The rear axle of a drill rig rocks in two bearers, one ahead of it and one behind. Each bearer is bolted to a cross wall in the frame; design that wall. Heights count from the floor, widths from the middle.

- The frame's sides have their inner faces at ±400. The deck's underside is at 1,330.
- The bearer is 60 mm thick, with four M24 threads at ±190, at heights of 850 and 940. Its top is at 990.
- Each wall takes 100 kN upward, which is half the axle's load, doubled for bumps.
- A bundle of hoses and cables, about 550 wide and 150 high, runs lengthwise through the wall, centred at about 1,175.
- The propeller shaft turns at 620 and needs free space up to 700.
- Two walls per rig, 80 a year. They stand in mud and oil.

Load enters at four bolts and leaves at the two frame sides, so the wall is a short deep beam with a passage above it. I make it from 30 mm S355 plate, flame-cut and drilled, 800 mm wide to weld between the sides and reaching up to the deck.

The lower edge is at 780, well clear of the shaft. The hose passage is 600 × 180 mm with 60 mm corners, from 1,080 to 1,260. That leaves 300 mm of full plate below it, where the bolts are.

Each bolt column brings 50 kN, 210 mm from its side: 10.5 kNm. On a section of 300 × 30, less the bolt holes, that is about 25 MPa.

The holes are 26 mm for M24, so the bearer can be lined up with its partner before the bolts are tightened.

The part in FreeCAD (millimetres):

```python
"""Axle web."""

import FreeCAD as App
import Part
from FreeCAD import Vector

CLEAR = {3: 3.4, 6: 6.6, 8: 9, 10: 11, 12: 13.5, 16: 17.5, 20: 22, 24: 26}
FRAME_Y = 400
WEB_T = 30
DECK_T = 20
UPPER_Z = 1350
BEARER_BOLTS = [(y, z) for y in (-190, 190) for z in (850, 940)]


def circles(d, points):
    """Cylinders through the web, to cut as holes."""
    return [
        Part.makeCylinder(d / 2, WEB_T, Vector(-WEB_T / 2, y, z), Vector(1, 0, 0))
        for y, z in points
    ]


web = Part.makeBox(
    WEB_T, 2 * FRAME_Y, UPPER_Z - DECK_T - 780, Vector(-WEB_T / 2, -FRAME_Y, 780)
)

# hose way
hose_way = Part.makeBox(WEB_T, 600, 180, Vector(-WEB_T / 2, -300, 1170 - 90))
corners = [e for e in hose_way.Edges if abs(e.Length - WEB_T) < 1e-6]
hose_way = hose_way.makeFillet(60, corners)

result = web.cut([*circles(CLEAR[24], BEARER_BOLTS), hose_way])
Part.show(result)
```
